The outer side of a robot's track unit ties four posts together and carries the outer ends of both axles; 200 a year, in water and grease, rubbing along duct walls. Taking zero at the drive axle in the face towards the hull, the posts end there at 50 and 128.5 mm to the rear, 12 mm above and below, each with a 6.9 mm pilot 2 mm long and an M4 thread; the drive shaft's 10 x 22 x 6 bearing lies from 1 mm inboard to 5 mm outboard and takes 160 N, and the idler axle, 166.7 mm to the rear, is clamped by an M6 screw that must shift 9 mm each way, and leaves 270 N here. The chain's rivets pass round it, so everything must stay within 29 mm of the line between the axles.

Outline, holes and slots are flat work, so the plate is laser cut from 6 mm aluminium. What needs accuracy is milled from the hull side, in one set-up: the bearing's seat and the four pilot pockets, which set the drive bearing's place relative to the posts.

The seat is 5 mm deep from the hull side and leaves a 1 mm lip outside. The lip holds the bearing in, with no circlip and nothing standing out.

The plate is 51 mm high with round ends, so above and below it stays 3.5 mm inside the chain's rivet line. Countersinks take the post screws flush, since this face rubs on the duct. Between each pocket and countersink about 1.5 mm of full section is left, enough because the pilots carry the side load.

At the rear, a 6.6 mm slot with 18 mm of travel lets the idler's screw shift. A long window, 80 x 8 mm, lies between the axles. Powder coat protects the outside.

The model, in build123d:

```python
"""Side plate. Its origin is the drive axle."""

from build123d import *

CLEAR = {3: 3.4, 4: 4.5, 5: 5.5, 6: 6.6, 8: 8.5}  # clearance holes
SINK = {3: 6.72, 4: 8.96, 5: 11.2}  # ISO 10642 heads
B6900 = (10, 22, 6)
PRESS = 0.01
CHAIN_PITCH = 9.525
LINKS = 52
TEETH = 17
RUN = (LINKS - TEETH) / 2  # pitches between the axles
WHEELBASE = RUN * CHAIN_PITCH
DRIVE_X = 92
SIDE_PLATE_T = 6
SIDE_PLATE_H = 51
SIDE_PLATE_REAR = -77
PILOT_D = 7
PILOT_L = 2
PLATE_LIP = 1
POSTS = [(x - DRIVE_X, z) for x in (-36.5, 42) for z in (-12, 12)]  # from the drive axle
WINDOW_X, WINDOW_L, WINDOW_H, TENSION_TRAVEL = 5, 80, 8, 18
UP = (Align.CENTER, Align.CENTER, Align.MIN)
PILOT_POCKET, PLATE_SEAT_D = PILOT_L + 0.3, B6900[1] - PRESS

span = DRIVE_X - SIDE_PLATE_REAR
with BuildPart() as plate:
    with BuildSketch():
        with Locations((-span / 2, 0)):
            SlotCenterToCenter(span, SIDE_PLATE_H)
        Circle(B6900[1] / 2 - PLATE_LIP, mode=Mode.SUBTRACT)
        with Locations((WINDOW_X - DRIVE_X, 0)):
            SlotOverall(WINDOW_L, WINDOW_H, mode=Mode.SUBTRACT)
        with Locations((-WHEELBASE, 0)):
            SlotCenterToCenter(TENSION_TRAVEL, CLEAR[6], mode=Mode.SUBTRACT)
    extrude(amount=SIDE_PLATE_T)
    Cylinder(PLATE_SEAT_D / 2, SIDE_PLATE_T - PLATE_LIP, align=UP, mode=Mode.SUBTRACT)
    Cone(PLATE_SEAT_D / 2 + 0.3, PLATE_SEAT_D / 2, 0.3, align=UP, mode=Mode.SUBTRACT)
    with Locations(*POSTS):
        Cylinder(PILOT_D / 2, PILOT_POCKET, align=UP, mode=Mode.SUBTRACT)
        with Locations((0, 0, SIDE_PLATE_T)):
            CounterSinkHole(CLEAR[4] / 2, SINK[4] / 2, counter_sink_angle=90)

result = plate.part
```
